Right half of a walking toy's gearbox frame; a left half closes it on the mid-plane. Positions: (mm behind front axle, mm above a level 1 mm below the soles); "out" is from the mid-plane.

- 3.5 mm axles: (0, 61), crank starts 23.2 out; (74, 53), leg hub starts 21.2 out.
- 2 mm shafts: (-7.7, 74.9); (11, 77); (2.2, 71.3), which slides and takes a 4.2 mm collar from outside.
- Motor: (20, 77), 20.4 high, 15.4 long, reaching 25.1 out; 6.15 pilot, tags at ±(1.7, 7.6) from it.
- 3 mm neck pin: (12, 104). Pressed-in 2 mm peg: (-4.9, 102.1).
- Leg slot, 4.85 wide: rides at (0, 76), 31 out.
- Tail journal, 3 mm: its axis lies in the mid-plane, through (84, 70), and leans 10° forward of upright. Its 4.4 mm collar sits 10.6 to 14 mm up from there.
- Two AA cells lengthwise, 12.2 to 67.2 behind the axle, 55.4 up.
- Left half's screw holes, for 2.3 mm: (-14, 57.5), (33, 84), (97.3, 63), (8.5, 94.5).
- Left half's dowel hole, 2.1 mm: (64.5, 66).
- 2.3 mm screws into this half: body shell, which rests on it 26.5 out at (-11.5, 81) and 23 out at (89, 74), with 2 mm of shell under each head; leg slot, (0, 76), head seated 33.4 out.
- The sliding shaft's 3 mm spring seats 15 out.
- Neck rod: 7.9 to 10.3 out, from the shaft at (-7.7, 74.9) up to (-11, 99). Tongue rocker, 2.6 thick: on the peg, at the mid-plane.
- Across the mid-plane: sound board, 26 x 26 x 1, middle of its underside (47, 69.4); slide switch, 11.6 across, 5.6 long, 5 high, standing on (88.6, 48.8), lever down; M2 nut of the battery door, standing on (81, 48.8); the door's front edge, (7.4, 46), which needs a hook.
- Cell contacts, 0.3 mm strip: they slide into the end walls, 61 up in front and 49.8 up behind.
- Legs are pulled with 90 N.
- Head and back are pressed down with 110 N; the head's load comes through the neck pin.
- 200,000 a year.

Every shaft but the tail's runs across the toy, so I mould this half in ABS with the tool opening along the shafts. The tail's journal lies in half-round grooves in the parting face, which the same tool forms. Rooms and bearings then form on one core and stay in line. Walls are 1.3 mm, or 1.6 mm at the ends of the cells, mostly with 0.6 to 1° of draft.

The axles run directly in 3.65 mm holes. The front one has an 8.5 mm boss that ends 0.2 mm short of the crank, with ribs back to the wall to carry the leg's pull. The two shafts that do not slide stand in bearings about 5 mm deep, so they stay upright while the box is open. The sliding shaft passes through a 3 mm bearing into an outside well, where its collar goes on.

A 4.6 mm post, braced by three ribs, guides the leg's slot. The motor's pilot sits in a hole in the end wall, with two 3 mm holes beside it for the tags. The screws to the left half pass through 2.5 mm holes with 2 mm of plastic under each head; those of shell and leg bite into 1.9 mm holes. The neck pin bears on 4 mm of this half, so even all 110 N from the head would be only 9 MPa.

CAD program (CadQuery, mm):

```python
"""Right chassis. X runs back from the front axle, Y up from the level under the soles, and Z to the toy's left.
The finished half reaches out along -Z; chassis() draws it toward +Z, and it is mirrored at the end."""

import math
import cadquery as cq

DRAFT = 1
RIB_DRAFT = 0.6
WALL = 1.3
SHELL = 1.2
LEAD = 0.3
SHAFT = 2
BEARING = 2.15
FLOAT = 0.2
SNUG = 1.98
AXLE = 3.5
AXLE_BEARING = 3.65
NECK_PIN = 3
MODULE = 0.5
Z_MOTOR = 8
Z_FIRST = 28
Z_PINION = 10
Z_SHIFT = 32
Z_OUTPUT = 32


def polar(start, length, angle):
    return start[0] + length * math.cos(math.radians(angle)), start[1] + length * math.sin(math.radians(angle))


def heading(a, b):
    return math.degrees(math.atan2(b[1] - a[1], b[0] - a[0]))


def centres(a, b):
    return MODULE * (a + b) / 2


CRANK_AT = (0, 61)
SHIFT_AT = polar(CRANK_AT, centres(Z_PINION, Z_OUTPUT), 78)
BARK_AT = polar(SHIFT_AT, centres(Z_PINION, Z_OUTPUT), 160)
FIRST_AT = polar(SHIFT_AT, centres(Z_PINION, Z_SHIFT), 33)
MOTOR_AT = polar(FIRST_AT, centres(Z_MOTOR, Z_FIRST), 0)
MOTOR_D = 20.4
MOTOR_FLATS = 15.4
MOTOR_BOSS = 6.15
MOTOR_TAGS = [(way * 1.7, way * 7.6) for way in (1, -1)]  # from its axis: they stand askew to the flats
GEAR_ROOM, KEEL_ROOM, MOTOR_ROOM, REAR_ROOM, NECK_ROOM = 19.5, 6, 25.2, 14.8, 11.5  # depth of each room from the middle
SLIDING_X = -5
COLLAR_D = 4.2
SHIFT_BEARING = 3
SHIFT_SPRING = dict(wire=0.3, outer=3, active_coils=14, free_length=14.5, fitted_length=9)  # 1.0 to 2.2 N
THRUST_T = 1
SPRING_X = SLIDING_X - THRUST_T - SHIFT_SPRING["fitted_length"]
SHIFT_STOP = SPRING_X - SHIFT_BEARING  # the face that the collar meets
GUIDE_ARM = 15
LEG_X = 31
LEG_HUB = 4.4
LEG_WIDE = 12.8
LEG_OUT = LEG_X + LEG_WIDE / 2
CRANK_X = (23.2, LEG_OUT + FLOAT)
HIP_X = 21.2
GUIDE_D = 4.6
GUIDE_AT = polar(CRANK_AT, GUIDE_ARM, 90)
HIP_AT = (74, 53)
ROD_X = (-10.3, -7.9)
BARK_SEAT = 2 * FLOAT - ROD_X[0]  # the bark shaft's right bearing stands close to the rod, and keeps it on
BARK_BEARING = 5.5
FIRST_BEARING = 4.5
NECK_AT = (12, 104)
BROW_PIN_AT = (-11, 99)
NECK_BOSS_X = NECK_ROOM + WALL + FLOAT
NECK_BOSS_D = 7.4
PEG_L = 8
NOD = 12
PEG_AT = polar(NECK_AT, 17, heading(NECK_AT, BROW_PIN_AT) - NOD / 2)  # the fixed peg that tips the rocker
ROCKER_T = 2.6
TAIL_AT = (84, 70)
TAIL_TILT = 10
TAIL_JOURNAL = 3
TAIL_SHELF = 9.2
TAIL_BEND = 19
CELL_X = 7.3
CELL_Z = 55.4
BAY_Y, BAY_Z, BAY_WALL = (12.2, 67.2), (48.4, 63.2), 1.6
CONTACT_W = 7
SLIT_Z, SLIT_W = 5.6, 0.9  # from the cells' axis: over it, but under it for the right end contact
DOOR_Z = (46, 47.4)
NUT_AT = (81, 48.8)
SWITCH_AT, SWITCH, SWITCH_TRAVEL = (88.6, 48.8), (11.6, 5.6, 5), 3
BOARD_AT = (47, 69.4)
BOARD = (26, 26, 1)
SCREW_L = 8
SCREW_HEAD = 4.4
PILOT = 1.9
CLEAR = 2.5
BOSS_D = 5
SEAT = 2
LUGS, NECK_SCREW, DOWEL_AT = ((-14, 57.5), (33, 84), (97.3, 63)), (8.5, 94.5), (64.5, 66)  # chassis screws; with the motor's pilot and the shafts, the dowel locates the halves
SHELL_POSTS = (((-11.5, 81), 26.5), ((89, 74), 23))  # body shell screws, and how far each post stands out
GEAR_OUTLINE = ((-17.3, 68, 5), (-17.3, 84.6, 9), (14, 86.5, 2), (14, 65.2), (10.6, 65.2), (10.6, 56.6), (-5, 56.6, 3))
KEEL_OUTLINE = ((-9.3, 64), (10.6, 64), (10.6, 57.5), (4.5, 51.8, 4), (-4.5, 51.8, 5), (-9.3, 57, 5))
REAR_OUTLINE = ((68.8, 48.8), (77.9, 48.8), (77.9, 52.2), (85, 57.8), (93, 57.8), (93, 72, 4), (87, 84.9, 1), (75, 82.8, 1), (68.8, 73, 3))
WAIST_OUTLINE = ((24, 64.5), (32.5, 64.5), (32.5, 70), (30.8, 75), (29.5, 75), (29.5, 69.3), (24, 65.8))  # a box that ties the motor's room to the bay
NECK_OUTLINE = ((2, 84), (16.5, 84), (15, 107, 2.8), (6, 106.5, 2), (2, 102, 3))  # the box under the neck pin
NECK_BRACES = (1.7, 15.8)


def slab(outline, start, end, draft=DRAFT):
    """An outline drawn from one height to another; it narrows on the way by the draft."""
    solid = cq.Workplane(outline).toPending().extrude(abs(end - start), taper=draft)
    return (solid if end > start else solid.mirror("XY")).translate((0, 0, start))


def peg(spot, d, start, end, draft=RIB_DRAFT, mouth=0.0, tip=0.0):
    """A round post or core pin, with a lead-in at its mouth or a chamfer at its tip."""
    r, way = d / 2, math.copysign(1, end - start)
    far = r - abs(end - start) * math.tan(math.radians(draft))
    points = [(0, start), *([(r + mouth, start), (r, start + way * mouth)] if mouth else [(r, start)]), *([(far, end - way * tip), (far - tip, end)] if tip else [(far, end)]), (0, end)]
    return cq.Workplane("XZ", origin=(*spot, 0)).polyline(points).close().revolve(360, (0, 0, 0), (0, 1, 0))


def rib(foot, root_end, tip_end, start, end, thick=WALL):
    """A gusset that stands along a line from its foot, and shortens as it rises."""
    thinner = 2 * abs(end - start) * math.tan(math.radians(RIB_DRAFT))

    def section(far, wide, z):
        corners = [(*polar(spot, way * wide / 2, heading(foot, root_end) + 90), z) for spot, way in ((foot, 1), (foot, -1), (far, -1), (far, 1))]
        return cq.Wire.makePolygon([cq.Vector(*corner) for corner in corners], close=True)

    return cq.Workplane(obj=cq.Solid.makeLoft([section(root_end, thick + thinner, start), section(tip_end, thick, end)], True))


def outline(*corners, grow=0.0):
    """A closed outline through corners (x, y) or (x, y, radius)."""
    area = sum(a[0] * b[1] - b[0] * a[1] for a, b in zip(corners, corners[1:] + corners[:1]))
    wire = cq.Wire.makePolygon([cq.Vector(c[0], c[1], 0) for c in corners[::1 if area > 0 else -1]], close=True)
    for x, y, radius in (c for c in corners if len(c) > 2):
        corner = min(wire.Vertices(), key=lambda v: math.dist(v.toTuple(), (x, y, 0)))
        wire = wire.fillet2D(radius, [corner])
    return wire.offset2D(grow)[0] if grow else wire


def oblong(x0, x1, y0, y1):
    return outline((x0, y0), (x1, y0), (x1, y1), (x0, y1))


def strap(a, b, width):
    """A round-ended bar from one point to another."""
    middle = ((a[0] + b[0]) / 2, (a[1] + b[1]) / 2, 0)
    return cq.Workplane("XY", origin=middle).slot2D(math.dist(a, b) + width, width, heading(a, b)).val()


def turned(d, near, far, start, angle):
    """A round pin that lies in the XY plane, from one distance to another along a line."""
    way = (*polar((0, 0), 1, angle), 0)
    return cq.Workplane(cq.Plane((*polar(start, near, angle), 0), (0, 0, 1), way)).circle(d / 2).extrude(far - near)


def together(parts):
    return cq.Workplane().newObject([part.val() for part in parts])


def can_outline(grow=0.0):
    r, x = MOTOR_D / 2 + grow, MOTOR_FLATS / 2 + grow
    y = math.sqrt(r**2 - x**2)
    return (
        cq.Workplane("XY", origin=(*MOTOR_AT, 0))
        .moveTo(x, -y)
        .lineTo(x, y)
        .threePointArc((0, r), (-x, y))
        .lineTo(-x, -y)
        .threePointArc((0, -r), (x, -y))
        .close()
        .val()
    )


def board_slot():
    (y, z), half = BOARD_AT, BOARD[1] / 2
    return oblong(y - half - 0.25, y + half + 0.25, z - 0.15, z + BOARD[2] + 0.25)


def chassis_rooms():
    """Each room of the half: its outline, the outline of its wall, its depth and its draft."""
    can = [can_outline(grow) for grow in (0.4, 0.4 + WALL)]
    channel = [strap(FIRST_AT, MOTOR_AT, 4.6 + 2 * grow) for grow in (0, WALL)]
    (y, z), (long, wide, high), (by, bz), half = SWITCH_AT, SWITCH, BOARD_AT, BOARD[1] / 2
    walled = lambda corners: (outline(*corners), outline(*corners, grow=WALL))
    return [
        (*walled(GEAR_OUTLINE), GEAR_ROOM, DRAFT),
        (*walled(KEEL_OUTLINE), KEEL_ROOM, DRAFT),
        (*can, MOTOR_ROOM, RIB_DRAFT),
        (*channel, MOTOR_ROOM, RIB_DRAFT),
        (oblong(*BAY_Y, BAY_Z[0] - 5, BAY_Z[1]), oblong(BAY_Y[0] - BAY_WALL, BAY_Y[1] + BAY_WALL, BAY_Z[0], BAY_Z[1] + WALL), REAR_ROOM, RIB_DRAFT),
        (*walled(REAR_OUTLINE), REAR_ROOM, RIB_DRAFT),
        (*walled(NECK_OUTLINE), NECK_ROOM, RIB_DRAFT),
        (outline(*WAIST_OUTLINE), outline((14, 63.5), (33.8, 63.5), (33.8, 70.4), (31.7, 76.3), (14, 76.3)), REAR_ROOM, RIB_DRAFT),
        (oblong(y - wide / 2 - 0.1, y + wide / 2 + 0.1, z, z + high + 0.1), oblong(y - wide / 2 - 0.1 - WALL, y + wide / 2 + 0.1 + WALL, DOOR_Z[1], z + high + 3.4), long / 2 + 0.1, RIB_DRAFT),
        (board_slot(), oblong(by - half - WALL - 0.2, by + half + WALL + 0.2, BAY_Z[1] + 1, bz + BOARD[2] + WALL + 0.2), BOARD[0] / 2 + 0.1, RIB_DRAFT),
    ]


def along_tail(s0, s1, front, rear):
    """An oblong that leans with the tail's axis."""
    return oblong(-front, rear, s0, s1).moved(cq.Location(cq.Vector(*TAIL_AT, 0), cq.Vector(0, 0, 1), TAIL_TILT))


def chassis_hollows():
    """All that is open toward the other half."""
    (y, z), (by, bz), half = SWITCH_AT, BOARD_AT, BOARD[1] / 2
    slit = lambda wall, up: (oblong(wall - 1, wall + BAY_WALL + 1, CELL_Z + up * SLIT_Z - SLIT_W / 2, CELL_Z + up * SLIT_Z + SLIT_W / 2), CELL_X + CONTACT_W / 2 + 0.1)
    hollows = [slab(room, 0, depth, draft) for room, _, depth, draft in chassis_rooms()]
    notches = [
        (oblong(by - half + 1, by + half - 1, BAY_Z[1] + WALL + 0.2, bz + 5), BOARD[0] / 2 + 0.1),
        slit(BAY_Y[0] - BAY_WALL, 1), slit(BAY_Y[1], -1),  # for the contacts
        (oblong(NUT_AT[0] - 2.35, NUT_AT[0] + 2.35, NUT_AT[1], NUT_AT[1] + 1.7), 2.05),  # ISO 4032 M2
        (oblong(y - 1.5, y + 1.5, z - 3, z + 1), SWITCH_TRAVEL / 2 + 1.7), (oblong(y - 1.2, y + 1.2, z + 4, z + 11), 4.6),  # lever and tags of the switch
        (oblong(66, 72, 71, 75), 2.4),  # for the leads
        (oblong(-13.8, -0.4, 80, 90), -ROD_X[0] + 0.4), (oblong(PEG_AT[0] - 4, NECK_OUTLINE[0][0] - WALL - 0.1, 92, 108), ROCKER_T / 2 + FLOAT),  # for the neck rod, and for the rocker
    ]
    return hollows + [slab(shape, 0, depth, RIB_DRAFT) for shape, depth in notches]


def chassis_bores():
    """Bearings and holes that are cored from inside."""
    return [
        peg(CRANK_AT, AXLE_BEARING, GEAR_ROOM, CRANK_X[0], 0, mouth=0.5),
        peg(NECK_AT, NECK_PIN + 0.15, NECK_ROOM - 3, NECK_BOSS_X, 0, mouth=LEAD),
        peg(GUIDE_AT, CLEAR + 0.3, GEAR_ROOM, CRANK_X[0]),
        *(peg(lug, CLEAR, 0, SEAT, mouth=LEAD) for lug in (*LUGS, NECK_SCREW)),
        turned(TAIL_JOURNAL + 0.2, TAIL_SHELF - 1, TAIL_BEND, TAIL_AT, 90 + TAIL_TILT),
        turned(2.3, -2, 3.8, NUT_AT, 90),
        peg(SHIFT_AT, BEARING, -SPRING_X, -SHIFT_STOP, 0, mouth=FLOAT),
        peg(BARK_AT, BEARING, BARK_SEAT, BARK_SEAT + BARK_BEARING + FLOAT, 0, mouth=FLOAT),
        peg(FIRST_AT, BEARING, MOTOR_ROOM, MOTOR_ROOM + FIRST_BEARING + FLOAT, 0, mouth=FLOAT),
        peg(HIP_AT, AXLE_BEARING, REAR_ROOM, HIP_X, 0, mouth=LEAD),
        peg(PEG_AT, SNUG, ROCKER_T / 2 + FLOAT, PEG_L - ROCKER_T / 2 - FLOAT, 0, mouth=LEAD),
        peg(MOTOR_AT, MOTOR_BOSS + 0.1, MOTOR_ROOM, MOTOR_ROOM + 2, 0, mouth=LEAD),
        *(peg((MOTOR_AT[0] + y, MOTOR_AT[1] + z), 3, MOTOR_ROOM, MOTOR_ROOM + 2, 0) for y, z in MOTOR_TAGS),
    ]


def chassis_wells():
    """What is cored from outside: the neck screw's boss, and the well for the collar."""
    return [peg(NECK_SCREW, SCREW_HEAD + 1.1, NECK_BOSS_X, SEAT), peg(SHIFT_AT, COLLAR_D + 0.5, GEAR_ROOM + WALL, -SHIFT_STOP)]


def chassis():
    half = cq.Workplane("XY")
    for _, wall, depth, draft in chassis_rooms():
        half = half.union(slab(wall, 0, depth + WALL, draft))
    half = half.union(slab(oblong(77, 85, DOOR_Z[1], 56), 0, 3.4))  # round the door's nut
    hook = outline((5.2, 52.5), (5.2, DOOR_Z[0] - 1.6), (9.8, DOOR_Z[0] - 1.6), (9.8, DOOR_Z[0] - 0.1), (6.8, DOOR_Z[0] - 0.1), (6.8, 53.5))
    half = half.union(slab(hook, 0, KEEL_ROOM, RIB_DRAFT))  # hook for the door's front edge
    for lug, root in zip(LUGS, ((-10, 62), (29, 82), (93.5, 63))):
        half = half.union(peg(lug, BOSS_D, 0, SEAT)).union(slab(strap(lug, root, 3), 0, SEAT))
    half = (
        half.union(peg(DOWEL_AT, BOSS_D - 0.6, 0, SEAT + 1))
        .union(peg(FIRST_AT, BOSS_D - 0.4, MOTOR_ROOM, MOTOR_ROOM + FIRST_BEARING + FLOAT + 1))
        .union(peg(PEG_AT, BOSS_D + 0.2, 0, PEG_L - FLOAT))  # the rocker's peg, on a bracket
        .union(slab(outline(polar(PEG_AT, 2, 90), polar(PEG_AT, 2, -90), (1.2, 95), (2.4, 104.5)), 0, 4))
        .union(peg(CRANK_AT, AXLE + 5, GEAR_ROOM, CRANK_X[0] - FLOAT))
    )
    for length, angle in ((15, 150), (10, 20)):
        half = half.union(rib(CRANK_AT, polar(CRANK_AT, length, angle), polar(CRANK_AT, 5, angle), GEAR_ROOM + 1, CRANK_X[0] - 2 * FLOAT))
    half = (
        half.union(peg(HIP_AT, AXLE + 4, REAR_ROOM, HIP_X - FLOAT))
        .union(rib(HIP_AT, polar(HIP_AT, 13, 118), polar(HIP_AT, 5, 118), REAR_ROOM + 1, HIP_X - 2 * FLOAT))  # to the bay's end wall
        .union(peg(GUIDE_AT, GUIDE_D + 1, GEAR_ROOM, LEG_X - LEG_HUB / 2 - FLOAT))
        .union(peg(GUIDE_AT, GUIDE_D, LEG_X - LEG_HUB / 2 - FLOAT, LEG_X + LEG_HUB / 2 + FLOAT, tip=FLOAT))
    )
    for length, angle in ((10, 90), (12.5, 5), (13, 170)):  # their tips back the leg's arm
        half = half.union(rib(GUIDE_AT, polar(GUIDE_AT, length, angle), polar(GUIDE_AT, 4.5, angle), GEAR_ROOM + 1, LEG_X - LEG_HUB / 2 - FLOAT))
    for y in NECK_BRACES:  # brace the neck's box to the side walls
        half = half.union(rib((y, 86), (y, 97), (y, 87.5), NECK_ROOM + 0.5, GEAR_ROOM + WALL))
    for spot, out in SHELL_POSTS:
        half = half.union(peg(spot, BOSS_D, GEAR_ROOM if spot[0] < 0 else REAR_ROOM, out, tip=LEAD))

    half = half.cut(together(chassis_hollows()))
    half = (
        half.union(slab(along_tail(TAIL_SHELF - 0.1, TAIL_SHELF + SHELL, 11.2, 7.9), REAR_ROOM + 0.5, 0, 0.5))  # the tail's lower bearing
        .union(slab(oblong(NECK_OUTLINE[0][0] - 1.5, NECK_OUTLINE[0][0] + 0.1, 80.8, 86.5), GEAR_ROOM + 0.5, 0, 0.5))  # carries the neck's box to the side wall
        .union(peg(NECK_AT, NECK_BOSS_D, NECK_ROOM + 0.5, NECK_ROOM - 3))
        .union(peg(NECK_SCREW, SCREW_HEAD + 3.6, NECK_ROOM + 0.5, 0))
        .union(peg(BARK_AT, BOSS_D + 1, GEAR_ROOM + 0.5, BARK_SEAT))
        .union(slab(oblong(BARK_AT[0] - 0.6, BARK_AT[0] + 0.6, BARK_AT[1], GEAR_OUTLINE[1][1] + 1), GEAR_ROOM + 0.5, BARK_SEAT + 0.5, RIB_DRAFT))  # takes the rod's thrust to the roof
        .union(peg(SHIFT_AT, COLLAR_D + 3, GEAR_ROOM + 0.5, -SPRING_X))  # seat of the shift spring
        .union(peg(DOWEL_AT, SHAFT, 0, -SEAT, 0, tip=LEAD))
    )

    half = half.cut(together(chassis_bores() + chassis_wells()))
    half = half.cut(peg(GUIDE_AT, PILOT, LEG_X + LEG_HUB / 2 + FLOAT, LEG_X + LEG_HUB / 2 - SCREW_L - 0.8, mouth=LEAD))
    for spot, out in SHELL_POSTS:
        half = half.cut(peg(spot, PILOT, out, out - SCREW_L + SEAT - 1, mouth=LEAD))
    return half


result = chassis().mirror("XY")
```
